A 52-inch display of 13 kg (1,160 x 630 x 40 mm) stands free on the floor, leaning back so that its face lies at 31.5 degrees to the floor with the lower edge 70 mm up. Two supports carry it, 400 mm apart; each is held by two M6 x 30 screws into the display's back, at 215 and 415 mm up the slope from the lower edge, where the threads are 12 mm deep. It must not tip back when someone leans on the upper edge with 100 N, and 40 supports are needed a year.

One tube with a single bend makes the whole support: a run along the floor, a turn of 148.5 degrees, and a run up the display's back at 31.5 degrees. Nothing needs welding.

The floor run is 470 mm long and points backward. It ends behind the display's upper edge, so weight put on that edge can't tip it. The display's middle lies about 135 mm behind the front of that run, so it doesn't fall forward either.

I take 22 x 2 mm steel tube, bent to 40 mm radius. Half the display's weight and half of the 100 N bend it with 33 N m at the turn, which is 57 MPa, a quarter of S235's yield.

The sloping run is 380 mm long and passes both screws. Its two 6.6 mm holes go right through, 200 mm apart. An M6 x 30 screw crosses the 22 mm tube and still enters the display by 8 mm.

CAD program (CadQuery, mm):

```python
"""Screen leg. x runs backward along the floor and y up; the origin is on the tube's middle line, 11 mm above the floor, where the floor run meets the bend."""

import math
import cadquery as cq


def sin(a): return math.sin(math.radians(a))


def cos(a): return math.cos(math.radians(a))


CLEAR = {3: 3.4, 4: 4.5, 5: 5.5, 6: 6.6, 8: 9, 10: 11}
SCREEN_H = 630
SCREEN_T = 40
SCREEN_TILT = 31.5
SCREEN_Z = 70
SCREEN_VESA, SCREEN_LEG_D, SCREEN_LEG_WALL, SCREEN_LEG_R = (400, 200), 22, 2, 40  # VESA 400 x 200
SCREEN_LEG_PATH = [470, (SCREEN_TILT - 180, SCREEN_LEG_R), 380]
SCREEN_LEG_START = (SCREEN_LEG_D / 2 + SCREEN_LEG_R * (1 + cos(SCREEN_TILT)) - SCREEN_Z + (SCREEN_T + SCREEN_LEG_D / 2) * cos(SCREEN_TILT)) / sin(SCREEN_TILT)


def bend_point(angle):
    """The point on the bend's middle line after turning by angle."""
    return SCREEN_LEG_R * sin(angle), SCREEN_LEG_R * (1 - cos(angle))


SCREEN_SCREW_UP = [SCREEN_H / 2 + s * SCREEN_VESA[1] / 2 for s in (-1, 1)]


def screen_leg_holes():
    """The VESA screw holes across the leg's slanted run."""
    run = cq.Plane(
        origin=(*bend_point(SCREEN_LEG_PATH[1][0]), 0),
        xDir=(cos(SCREEN_TILT), sin(SCREEN_TILT), 0),
        normal=(sin(SCREEN_TILT), -cos(SCREEN_TILT), 0),
    )
    return (
        cq.Workplane(run)
        .pushPoints([(s - SCREEN_LEG_START, 0) for s in SCREEN_SCREW_UP])
        .circle(CLEAR[6] / 2)
        .extrude(SCREEN_LEG_D, both=True)
    )


def make_screen_leg():
    floor, (angle, _), slant = SCREEN_LEG_PATH
    x, y = bend_point(angle)
    path = (
        cq.Workplane("XY")
        .moveTo(floor, 0)
        .lineTo(0, 0)
        .threePointArc(bend_point(angle / 2), (x, y))
        .lineTo(x + slant * cos(SCREEN_TILT), y + slant * sin(SCREEN_TILT))
    )
    return (
        cq.Workplane("YZ", origin=(floor, 0, 0))
        .circle(SCREEN_LEG_D / 2)
        .circle(SCREEN_LEG_D / 2 - SCREEN_LEG_WALL)
        .sweep(path)
        .cut(screen_leg_holes())
    )


result = make_screen_leg()
```
